The carrying handle of a small boat folds sideways and must stay at whatever angle it is left. Each of its two flat uprights turns on a bush, which is what you are to design.

The upright is 3 mm thick with a reamed 8.0 mm hole. Beside it lies a curved spring washer for M8, 0.5 mm thick and 1.7 mm high when free. The washer has to stay sprung and never go flat; paint and sheet tolerance can use up 0.2 mm of its room. Both sit on a plain washer, 15 mm across with a 5.3 mm hole.

An M5 button-head screw, head 9.5 mm, goes through everything and is tightened hard. That must not lock the upright. Each pivot carries up to 56 N across its axis. Rain and lake water get in. Yearly need: 400.

The screw has to clamp the bush and leave the upright free, so the bush's length sets the friction, whatever the tightening torque.

From end to shoulder it measures 3.9 mm: 3 mm for the upright and 0.9 mm for the spring washer. If paint and sheet take 0.2 mm, 0.7 mm is left, still more than the washer's 0.5 mm. Squeezed from 1.7 mm, the washer always presses.

The sleeve is 7.9 mm in the 8.0 mm hole. The load of 56 N over 7.9 x 3 mm is only 2.4 MPa. A flange 12 mm across and 1 mm thick laps the hole by 2 mm all round and gives the screw head a full seat. The bore is 5.2 mm.

I turn it from stainless steel 303, which machines well and stands fresh water once passivated. Sleeve, shoulder and bore come from one chucking, so they run true. A small chamfer leads the sleeve in.

CAD program (CadQuery, mm):

```python
"""Pivot bush."""

import cadquery as cq

UPRIGHT_T = 3
SLEEVE_D = 7.9
SLEEVE_FLANGE_D = 12
SLEEVE_FLANGE_T = 1
WAVE_GAP = 0.9
SLEEVE_L = WAVE_GAP + UPRIGHT_T
PIVOT_HOLE = 5.2
profile = [(PIVOT_HOLE, 0), (SLEEVE_D - 0.6, 0), (SLEEVE_D, 0.3), (SLEEVE_D, SLEEVE_L), (SLEEVE_FLANGE_D, SLEEVE_L),
           (SLEEVE_FLANGE_D, SLEEVE_L + SLEEVE_FLANGE_T), (PIVOT_HOLE, SLEEVE_L + SLEEVE_FLANGE_T)]

result = (
    cq.Workplane("XZ")
    .polyline([(d / 2, z) for d, z in profile])
    .close()
    .revolve(360, (0, 0), (0, 1))
)
```
